Two identical terminals face each other in a solar junction box, with a bypass diode soldered across them. Sizes are from the box's centre, x along the box.

- The pair stands 3 mm apart, with 16.5 V between them.
- Seats in the box leave 2.6 mm below the terminal. The room is 35 mm wide and ends at x = 53.
- Two plastic posts, 2.4 mm thick, at x = 32, y = ±9, are melted over to hold it.
- A copper ribbon, 6 x 0.4 mm, rises at x = 2 and folds outward over the top to x = 11.
- On one terminal the diode's tab, 10.2 mm wide, lies on top at y = 9.4 and reaches x = 10.5. On the other, its legs are soldered on top around y = -9.4.
- In some boxes a cable core is welded on top from x = 38 to 44.
- Current 18 A. The diode gives off 6.3 W, which this part must spread.
- Quantity: 6,000,000 a year.

Heat sets the size here, not current: 32 x 0.8 mm of copper is far more than 18 A needs. The width nearly fills the 35 mm room, and the length runs from x = 1.5 to 44, the end of the cable weld. Both long edges fold down 2.2 mm, which adds surface for the potting to draw heat from and still clears the floor by 0.4 mm.

It is stamped from 0.8 mm strip in a progressive die and tinned for soldering. The inside bend radius is 0.8 mm, one thickness.

Two 3 mm holes fit over the posts, with room for the melted plastic to swell and fill them. A notch 8 mm wide in the inner edge, back to x = 3.2, lets the ribbon rise before it folds over. The same part takes either the diode's tab or its legs, so one die makes all six.

The model, in build123d:

```python
"""Terminal. Both edges fold down toward the box's floor to shed the diode's heat."""

from build123d import *

POST_X = 32
POST_Y = 9
POST_HOLE = 3
TERMINAL_IN, TERMINAL_OUT, TERMINAL_W, TERMINAL_T, TERMINAL_R = 1.5, 44, 32, 0.8, 0.8
TERMINAL_DROP, TAIL_NOTCH = 2.2, (6.4, 8, 0.6)
ON_FLOOR = (Align.CENTER, Align.CENTER, Align.MIN)

with BuildPart() as terminal:
    with BuildSketch(Plane.YZ.offset(TERMINAL_IN)) as section:
        with Locations((0, -TERMINAL_DROP)):
            Rectangle(TERMINAL_W, TERMINAL_DROP + TERMINAL_T, align=ON_FLOOR[1:])
            Rectangle(TERMINAL_W - 2 * TERMINAL_T, TERMINAL_DROP, align=ON_FLOOR[1:], mode=Mode.SUBTRACT)
        fillet(section.vertices().group_by(Axis.Y)[1], TERMINAL_R)
        fillet(section.vertices().group_by(Axis.Y)[-1], TERMINAL_R + TERMINAL_T)
    extrude(amount=TERMINAL_OUT - TERMINAL_IN)
    with Locations((POST_X, POST_Y), (POST_X, -POST_Y)):
        Hole(POST_HOLE / 2)
    with BuildSketch():  # lets the ribbon's tail up
        RectangleRounded(*TAIL_NOTCH)
    extrude(amount=TERMINAL_T, mode=Mode.SUBTRACT)

result = terminal.part
```
